Closes the upper front of a robot's round column, above the place where its moving arm comes out. Only hands push on it.

Origin: column axis, level with the lower screws; x ahead, y left, z up; mm.

- Post: faces at x 14.5, M3 threads at y ±55, z 0 and 60.
- Side shells: inside radius 72.5, ending at y ±45. They go on last and should hide screws and edges.
- Fixed strip: outside radius 69, 50 wide, up to z 34.
- Carriage plate, rising behind to z −13 when the lift's end bumpers are pressed in by 12: y ±59, front at x 38, or 34.5 beyond y ±50.
- Arm bracket: rises to z −81 where the bumpers are met, and to −69 when they are pressed in.
- Arm cover, moving in front: radius 73.8.
- Cap above: its edge plane crosses the axis at z 133.9 and falls 10° forward.
- Close the front from z −60 up to the cap.
- Dry rooms; 1,000 a year.

Between the strip at radius 69 and the shells at 72.5 there are 3.5 mm. A curved wall of 2.5, from radius 69.8 to 72.3, leaves 0.8 inside and 0.2 outside. PC-ABS moulds well at that thickness and takes a knock from a hand.

The cover runs out to about y ±61, so each shell overlaps it by 16 and hides the screws at ±55. These must reach back to the post, so they sit in wells about 30 deep, with a floor of 2.5 under each head. The mould opens forward: the wells have 0.5° of draft, and the side edges close in by 2°.

The lower edge is at z −68, 13 above the bracket where the lift meets its bumpers, and still 1 above it when they are pressed in by 12. The top follows the cap's 10° slope with a gap of about 0.2.

CAD program (CadQuery, mm):

```python
"""Upper cover. Here z counts from the robot's underside: the lower screws, the brief's z 0, are at 510."""

import math
import cadquery as cq

CLEARANCE = {2.5: 2.9, 3: 3.4, 4: 4.5, 5: 5.5, 6: 6.6}
DRAFT = 0.5  # of the screw wells
SLOPE = 10  # of the column's top
COLUMN_R = 75
SHELL_WALL = 2.5
HOOD_R, HOOD_Z, HOOD_Y, HOOD_SCREW_Y, HOOD_SCREW_Z = 72.3, 442, 61, 55, (510, 570)
CAP_Z = 648
CAP_SKIRT = 4
SPINE_FRONT = 14.5
TAN_SLOPE, TAN_DRAFT = math.tan(math.radians(SLOPE)), math.tan(math.radians(DRAFT))
SIDES = (1, -1)

HOOD_SCREWS = [(s * HOOD_SCREW_Y, z) for s in SIDES for z in HOOD_SCREW_Z]


def revolved(*points):
    """Revolves a profile of (radius, z) about z."""
    return cq.Workplane("XZ").polyline(points).close().revolve(360, (0, 0), (0, 1))


def at_screws(tool):
    """The tool at each of the hood's screws, its z axis pointing ahead."""
    shape = tool.val()
    return (
        cq.Workplane("YZ", origin=(SPINE_FRONT + SHELL_WALL, 0, 0))
        .pushPoints(HOOD_SCREWS)
        .eachpoint(lambda loc: shape.moved(loc), True)
    )


def under_slope(z, x0=-COLUMN_R - 5, x1=COLUMN_R + 5, low=0):
    """Side profile of all that lies under the column's sloping top, which crosses the axis at z."""
    return [(x0, low), (x1, low), (x1, z - x1 * TAN_SLOPE), (x0, z - x0 * TAN_SLOPE)]


def screw_well(depth, d=6.4):
    """The recess for a button head, and the hole under it."""
    return revolved(
        (0, depth),
        (d / 2 + depth * TAN_DRAFT, depth),
        (d / 2, 0),
        (CLEARANCE[3] / 2, 0),
        (CLEARANCE[3] / 2, -SHELL_WALL),
        (0, -SHELL_WALL),
    )


def well_boss(depth):
    return revolved((0, depth), (5 + depth * TAN_DRAFT * 1.2, depth), (5, -SHELL_WALL), (0, -SHELL_WALL))


HOOD_TOP = CAP_Z - CAP_SKIRT - 0.3


def hood_limits():
    """The upper front cover's outline, seen from above and from the side."""
    side = (
        cq.Workplane("XZ")
        .polyline(under_slope(HOOD_TOP, x0=0, low=HOOD_Z))
        .close()
        .extrude(COLUMN_R, both=True)
    )
    above = (
        cq.Workplane("XY")
        .polyline([
            (0, -HOOD_Y - 1.4),
            (COLUMN_R + 5, -HOOD_Y + 1.4),
            (COLUMN_R + 5, HOOD_Y - 1.4),
            (0, HOOD_Y + 1.4),
        ])
        .close()
        .extrude(CAP_Z)
    )
    return side.intersect(above)


cover = (
    cq.Workplane("XY", origin=(0, 0, HOOD_Z - 1))
    .circle(HOOD_R)
    .circle(HOOD_R - SHELL_WALL)
    .extrude(CAP_Z - HOOD_Z + 1)
    .intersect(hood_limits())
    .union(at_screws(well_boss(40)))
    .intersect(cq.Workplane("XY").circle(HOOD_R).extrude(CAP_Z))
    .cut(at_screws(screw_well(45)))
)

result = cover
```
